One ring in the robot's wrist has to clamp two bearings, one inside the other. It bears on the larger first, so a gap is left at the smaller, nominally 0.5 mm. I want that gap filled, to within 0.02 mm but never over-filled, or the larger bearing comes loose.

All sizes are about the bearings' common axis. The smaller bearing's outer ring is 116 mm outside and 110.3 mm inside. Its inner ring, 105.7 mm outside, turns and must run free. The clamping ring has a pocket 116.4 mm across that takes the end of the bearing; the pocket's floor reaches inward to 111 mm. The gap is measured last, after the gears are set. The bearing's outer ring is also bonded in. Grease all round. One a wrist, 300 a year.

The gap is only known once the wrist's gears are set, so this is a ring picked by thickness: 0.5 mm nominal, from stainless strip stocked in 0.02 mm steps. The fitter takes the one that is 0 to 0.02 mm under the gap. The larger bearing then stays clamped, and the bonding holds the smaller one across what is left.

Outside it is 116 mm, like the bearing, and drops into the 116.4 mm pocket, which centres it. Inside it is 111 mm, flush with the pocket's floor, so its 2.5 mm width is backed but for the floor's 0.5 mm chamfer, and it stands 2.6 mm clear of the turning inner ring.

It is cut by laser, because a punch would burr and dish so narrow a ring, and a burr would falsify the thickness.

CAD program (build123d, mm):

```python
"""Bend clamp shim."""

from collections import namedtuple
from build123d import *

SHIM = 0.5  # nominal; picked at assembly to preload each pair of taper bearings, to set each bevel mesh and to fill each clamp
Bearing = namedtuple("Bearing", "bore d width sold_as grams cup", defaults=(0,))
BEARINGS = {
    "Elbow bearing": Bearing(40, 68, 19, "taper roller bearing 32008", 270, 14.5),
    "Rod bearing": Bearing(30, 55, 17, "taper roller bearing 32006", 170, 13),
    "Roll tube bearing": Bearing(105, 130, 13, "thin section ball bearing 6821-2RS", 330),
    "Bend tube bearing": Bearing(85, 110, 13, "thin section ball bearing 6817-2RS", 270),
    "Turn tube bearing": Bearing(75, 95, 10, "thin section ball bearing 6815-2RS", 150),
    "Case bearing": Bearing(60, 76, 8, "thin section four-point bearing, sealed", 85),
    "Wrist bearing": Bearing(130, 146, 8, "slim crossed roller bearing RA13008UU", 180),
    "Bend gear bearing": Bearing(100, 116, 8, "thin section four-point bearing, sealed", 140),
    "Turn gear bearing": Bearing(70, 86, 8, "slim crossed roller bearing RA7008UU", 100),
    "Oblique bearing": Bearing(160, 176, 8, "thin section four-point bearing, sealed", 215),
}


def disc(radius, at=(0, 0)):
    with BuildSketch() as sketch:
        with Locations(at):
            Circle(radius)
    return sketch.sketch


name = "Bend gear bearing"

d = BEARINGS[name].d
with BuildPart() as shim:
    extrude(disc(d / 2), SHIM)
    Hole(d / 2 - 2.5)

result = shim.part
```
